- Turned by a key lock, this part holds the cover of a wall-mounted guard shut.
- Datum: the lock's axis, seen from the key, with the wall downward.
- Lock: the tail is 7 mm across with two flats 5 mm apart, left and right when locked. It stands 1.8 mm out of its shoulder. An M3 screw with a 9 mm head must clamp the part against that shoulder.
- Keeper: a fixed bar 20 to 23 mm below the axis. It starts 1.4 mm right of the axis and runs on to the right. Behind it there is room to 11 mm right of the axis and 40 mm below it.
- Motion: 90°, swinging in from the left. It should draw in a cover standing 1 mm open. The fits can leave it 2° past square, and the key must still reach its stop.
- Load: 62 N, pulling the part up against the keeper.
- Indoors; 100,000 a year.

A flat hook does this job, so it can be blanked and pierced in one press stroke from 2 mm DC01 strip, then tumbled, zinc plated and yellow passivated. At 2 mm it stands 0.2 mm proud of the tail, so the screw clamps it.

The hook's edge starts 23.07 mm below the axis, 0.1 mm behind the keeper, and falls 0.4 mm toward the tip. A level edge would bind with the cam 2° past square, since 6.3 × sin 2° = 0.22 mm. The edge ends 1.1 mm further from the axis than it starts, which draws the cover in.

Under load the hook bears near the line through the axis. The contact slopes by about 6°, and with a friction of 0.3 it would slip only from 17°.

The neck is 7.1 mm wide at its weak section. 62 N at a 5.9 mm lever gives 22 MPa in bending and 4 MPa in tension, against a yield of 140 MPa.

CAD program (OpenSCAD, mm):

```openscad
// Hook cam.

$fn = 96;

ROOT_R = 0.7;
COVER_DRAFT = 3;
KEEPER_X = 1.5;
KEEPER_BACK = 21;
LOCK_LEVEL = 44.5;
BARREL_L = 10.5;
TAIL_D = 7;
TAIL_FLATS = 5;
CAM_T = 2;
CAM_R = 8.25;
CAM_SEAT = BARREL_L + 0.2;
HOOK_W = 7;
HOOK_TIP = 7.5;
HOOK_THROAT = KEEPER_X - 2.5;
TAIL_PLAY = 0.15;
// the hook clears the keeper and falls away toward its tip, so that the key reaches its stop freely
HOOK_PLAY = 0.1;
HOOK_EASE = 0.4;
LOCK_TILT = COVER_DRAFT;
// locked, the hook lies behind the keeper
HOOK_REACH = round(100 * ((LOCK_LEVEL - KEEPER_BACK - CAM_SEAT * sin(LOCK_TILT)) / cos(LOCK_TILT) + HOOK_PLAY)) / 100;
CAM_OUTLINE = [  // corners as x, y, radius; the hook's straight inner edge draws the cover in as it turns
    [CAM_R, CAM_R, 8],
    [-CAM_R, CAM_R, 8],
    [-CAM_R, -HOOK_REACH - HOOK_W - 1, 10],
    [HOOK_TIP, -HOOK_REACH - HOOK_W + 1, 3],
    [HOOK_TIP, -HOOK_REACH - HOOK_EASE, 1.2],
    [HOOK_THROAT, -HOOK_REACH, 1.5],
    [HOOK_THROAT, -12, 4],
    [CAM_R, -5, 8]
];
EPS = 0.01;

function xy(corner) = [corner[0], corner[1]];
function unit(v) = v / norm(v);

// arc of radius r that rounds corner p between its neighbours a and b
function corner_arc(a, p, b, r) =
    let (
        u = unit(a - p),
        v = unit(b - p),
        half = acos(u * v) / 2,
        centre = p + unit(u + v) * r / sin(half),
        from = p + u * r / tan(half) - centre,
        start = atan2(from[1], from[0]),
        sweep = sign(cross(v, u)) * (180 - 2 * half),
        steps = ceil($fn * abs(sweep) / 360)
    )
    [for (i = [0 : steps])
        let (angle = start + sweep * i / steps)
        centre + r * [cos(angle), sin(angle)]];

module rounded_polygon(corners) {
    n = len(corners);
    polygon([
        for (i = [0 : n - 1])
            each corner_arc(
                xy(corners[(i + n - 1) % n]),
                xy(corners[i]),
                xy(corners[(i + 1) % n]),
                corners[i][2]
            )
    ]);
}

module double_d(diameter, flats, length) {
    linear_extrude(length)
        offset(r = ROOT_R)
            offset(delta = -ROOT_R)
                intersection() {
                    circle(d = diameter);
                    square([flats, diameter], center = true);
                }
}

module cam() {
    difference() {
        linear_extrude(CAM_T)
            rounded_polygon(CAM_OUTLINE);
        // keyed on the lock's 7 x 5 tail
        translate([0, 0, -EPS])
            double_d(TAIL_D + TAIL_PLAY, TAIL_FLATS + TAIL_PLAY, CAM_T + 2 * EPS);
    }
}

cam();
```
